A drag chain feeds cables into a moving sheet-metal housing. Its last link needs something to sit on, outside the housing's left wall.

The wall is 2 mm steel. The chain ends in a flat tongue, 90 mm wide and 40 mm long, whose tip stops 5 mm from the wall. Two M5 screws go down through it, 72 mm apart, halfway along the tongue. A lined cable window opens in the wall directly above, its lower edge 3 mm above the tongue's underside.

Chain and cables put up to 50 N on the tongue, and pull with about 70 N when the carriage accelerates. The screws are driven from above, with the chain in place and no hand underneath. Make it for 200 machines a year, one on each.

A flat bracket is enough here: a 3 mm S235 plate, laser cut to 45 x 100 mm and welded by its long edge to the wall. The 45 mm covers the tongue and the 5 mm gap behind it, and the 100 mm leaves 5 mm beside the tongue on each side. Its top is the tongue's seat, 3 mm below the cable window.

The chain hangs on the tongue's outer end, 45 mm from the weld, so 50 N bends the plate with 2.25 N·m. The 70 N pulls at the middle of the 50 mm high chain, 26.5 mm above the plate's own middle, and adds 1.86 N·m. Over 100 x 3 mm the two make 27 MPa, and no gusset is needed.

Since nobody can hold a nut below, two 6.5 mm holes, 72 mm apart, take self-clinching M5 nuts. They are pressed in from underneath, so the screws draw them tighter into the plate.

The part in FreeCAD (millimetres):

```python
"""X chain shelf, drawn where it sits on the carriage.

The wall's outer face is at x = -117, the tongue's middle at y = 350 and its underside at z = 547.
"""

import FreeCAD as App
import Part
from FreeCAD import Vector

UP = Vector(0, 0, 1)


def pair(half, middle=0):
    return [middle - half, middle + half]


def grid(*axes):
    """All points with these x, y and z; each is a number or a list."""
    xs, ys, zs = (a if isinstance(a, (list, tuple)) else [a] for a in axes)
    return [Vector(x, y, z) for x in xs for y in ys for z in zs]


SKIN, PLATE = 2, 3  # covers; brackets and decks
PRESS_NUT = {4: (5.5, 7, 2.2), 5: (6.5, 8, 3.2), 6: (8, 10, 4.2)}
CHAIN_W = 90
CHAIN_H = 50
TONGUE = 40
TONGUE_HOLES = 36
MOTOR_HOOD_Z = 167
X_CHAIN_Y = 350
X_TRAY_Z = MOTOR_HOOD_Z - PLATE
X_LOOP_R = 190
X_LOOP_Z = X_TRAY_Z + PLATE + CHAIN_H / 2 + X_LOOP_R
CARRIAGE_HALF = 115
X_CHAIN_GRIP = -162


def slab(xs, ys, zs):
    """A box between two values on each axis."""
    corner = Vector(min(xs), min(ys), min(zs))
    return Part.makeBox(*(abs(b - a) for a, b in (xs, ys, zs)), corner)


def drill(shape, points, way, d, depth):
    """Holes into a face that looks that way."""
    return shape.cut([Part.makeCylinder(d / 2, depth, p, -way) for p in points])


def nut_holes(shape, points, way, m, depth):
    return drill(shape, points, way, PRESS_NUT[m][0], depth)


HOUSING_X = CARRIAGE_HALF + SKIN
X_CHAIN_TOP = X_LOOP_Z + X_LOOP_R
X_GRIP_SCREWS = grid(X_CHAIN_GRIP + TONGUE / 2, pair(TONGUE_HOLES, X_CHAIN_Y), X_CHAIN_TOP - CHAIN_H / 2)


def make_x_chain_shelf():
    top = X_GRIP_SCREWS[0].z
    shelf = slab((X_CHAIN_GRIP, -HOUSING_X), pair(CHAIN_W / 2 + 5, X_CHAIN_Y), (top - PLATE, top))
    return nut_holes(shelf, X_GRIP_SCREWS, UP, 5, PLATE)


result = make_x_chain_shelf()
Part.show(result)
```
